The outer right wing of a belly-landing drone is soft bead foam, and its front edge, swept 43° and nearly straight for about 400 mm from 200 mm off the centre line to the tip, needs a guard against stubble, twigs and handling. The guard is bonded over the foam and, from 446 mm out, over a nylon tip rib that carries a fin at 497 mm; 40 mm behind the edge the wing is about 32 mm thick at the inner end and 16 mm at the outer. It must add very little weight or step to the airflow, and 300 are needed a year.

Foam tears at a sharp knock, so it needs a tough skin that spreads the blow, and the skin must be thin because it lies on top of the wing's shape. Polycarbonate sheet of 0.4 mm does both. It is formed over a copy of the wing's nose and then trimmed, so it lies on the foam without being forced.

The strip wraps back 38 mm on the upper and the lower side, which gives the glue a wide band on each and keeps the rear edges away from direct hits. It runs over the joint between foam and tip rib, and so covers that seam too. At the nose it stops 7 mm short of the fin, and farther back more, which leaves the fin free to come off.

The inner end runs on about 46 mm along the edge and is cut to an arc, so there is no square corner at the front for a twig to lift.

The part in CadQuery (millimetres):

```python
"""Right leading edge strip.

The wing's sections are given with x outward from the aircraft's centre line, y forward and z up; a station is a distance behind the aircraft's nose (y = -station).
The finished strip lies in the edge's frame: its origin is on the wing's leading edge 200 mm off the centre line, x runs outward along the edge, z forward and y down, leaned by STRIP_LEAN degrees about the edge."""

import math
import cadquery as cq

SECTIONS = [
    (0, 0, 55, 523, 78, 120, 176, 73, 164, 150, 159, 184, 132),
    (40, 6, 55, 523, 78, 108, 165, 72, 142, 138, 168, 161, 108),
    (75, 26, 55, 523, 78, 80, 136, 76, 98, 107, 168, 110, 76),
    (105, 67, 55, 524, 78, 72, 104, 74, 70, 73, 112, 62, 54),
    (135, 123, 56, 525, 78, 66, 84, 62, 54, 55, 55, 46, 34),
    (165, 163, 57, 527, 79, 58, 73, 52, 40, 47, 39, 39, 18),
    (200, 198, 58, 529, 80, 51, 65, 45, 28, 43, 31, 37, 4),
    (497, 479, 69, 625, 86, 24, 28, 25, 20, 22, 18, 4, -4),
]
CHORD_END = 1  # thickness there
PYLON_FROM, PYLON_TO, PYLON_RISE, PYLON_HALF, KEEL_DROP = 385, 520, 33, 42, 18
LOFT_STEP = 14
SKY = 150
STRIP_X, STRIP_WIDTH, STRIP_T, STRIP_LEAN = (200, 490), 38, 0.4, 7
STRIP_END = [(-46, 4), (-22, -24), (12, -STRIP_WIDTH)]  # its inboard end, an arc: along the edge, and ahead of it


def wing_row(x):
    """The section's sizes at x, on curves through the rows that never overshoot."""
    x, xs = abs(x), [r[0] for r in SECTIONS]
    rates = [[(v - u) / (b[0] - a[0]) for u, v in zip(a, b)] for a, b in zip(SECTIONS, SECTIONS[1:])]
    slopes = [[0] * len(rates[0]), *([2 * p * q / (p + q) if p * q > 0 else 0 for p, q in zip(a, b)] for a, b in zip(rates, rates[1:-1])), rates[-1], rates[-1]]
    k = min(sum(s <= x for s in xs), len(xs) - 1) - 1
    h = xs[k + 1] - xs[k]
    t = (x - xs[k]) / h
    return [(1 + 2 * t) * (1 - t) ** 2 * a + t * (1 - t) ** 2 * h * p + t * t * (3 - 2 * t) * b + t * t * (t - 1) * h * q
            for a, b, p, q in zip(SECTIONS[k], SECTIONS[k + 1], slopes[k], slopes[k + 1])][1:]


def leading(x):
    return wing_row(x)[0]


def skin_z(x, station, side=1):
    """Height of the upper (1) or lower (-1) skin, with the pylon and keel that fair the drive in."""
    front, nose_z, rear, tail_z, *fullness = wing_row(x)
    u = max((station - front) / (rear - front), 0)
    full = sum(a * math.comb(3, i) * u ** i * (1 - u) ** (3 - i) for i, a in enumerate(fullness[:4] if side > 0 else fullness[4:]))
    t = min(max((station - PYLON_FROM) / (PYLON_TO - PYLON_FROM), 0), 1)
    fairing = (PYLON_RISE if side > 0 else KEEL_DROP) * t * t * (3 - 2 * t) * math.exp(-abs(x / PYLON_HALF) ** 2.5)
    return nose_z + (tail_z - nose_z) * u + side * (math.sqrt(u) * (1 - u) * full + u * CHORD_END / 2 + fairing)


def skin_point(x, t, out=0.0):
    """A point of the section at x: t runs from -1 at the lower end round the nose (0) to 1 at the upper end; out: off the skin."""
    def on_skin(x, t):
        front, _, rear, *_ = wing_row(x)
        station = front + (rear - front) * (1 - math.cos(math.pi * t * 0.9)) / (1 - math.cos(math.pi * 0.9))
        return cq.Vector(x, -station, skin_z(x, station, 1 if t > 0 else -1))
    if not out:
        return on_skin(x, t)
    normal = (on_skin(x, t + 1e-3) - on_skin(x, t - 1e-3)).cross(on_skin(x + 0.1, t) - on_skin(x - 0.1, t)).normalized()
    return on_skin(x, t) + cq.Vector(0, normal.y, normal.z) * (out / (normal.y ** 2 + normal.z ** 2))


def skin_curve(x, out=0.0, reach=1.0, count=20):
    return cq.Edge.makeSpline([skin_point(x, reach * k / count, out) for k in range(-count, count + 1)], parameters=list(range(2 * count + 1)))


def closed(a, b):
    """Two curves side by side closed by two lines."""
    return cq.Wire.assembleEdges([
        a,
        cq.Edge.makeLine(a.endPoint(), b.endPoint()),
        b,
        cq.Edge.makeLine(b.startPoint(), a.startPoint()),
    ])


def at(x, station, z):
    return cq.Vector(x, -station, z)


Z = cq.Vector(0, 0, 1)
nose_of = lambda x: at(x, leading(x), wing_row(x)[1])
EDGE_WAY = nose_of(STRIP_X[1]) - nose_of(STRIP_X[0])
EDGE = cq.Plane(nose_of(STRIP_X[0]), EDGE_WAY, Z.cross(EDGE_WAY)).rotated((-STRIP_LEAN, 0, 0))


def edge_layer(inner, outer):
    """A layer round the leading edge, in the edge's frame."""
    sections = [closed(*(skin_curve(x, out, 0.85) for out in (inner, outer)))
                for x in range(STRIP_X[0] - 6 * LOFT_STEP, STRIP_X[1] + 30, LOFT_STEP)]
    return EDGE.toLocalCoords(cq.Solid.makeLoft(sections))


def make_right_edge_strip():
    outline = (
        cq.Workplane("XZ")
        .moveTo(*STRIP_END[0])
        .threePointArc(STRIP_END[1], STRIP_END[2])
        .lineTo(EDGE_WAY.Length, -STRIP_WIDTH)
        .lineTo(EDGE_WAY.Length, STRIP_END[0][1])
        .close()
        .extrude(SKY, both=True)
    )
    return cq.Workplane(obj=edge_layer(0, STRIP_T)).intersect(outline)


result = make_right_edge_strip()
```
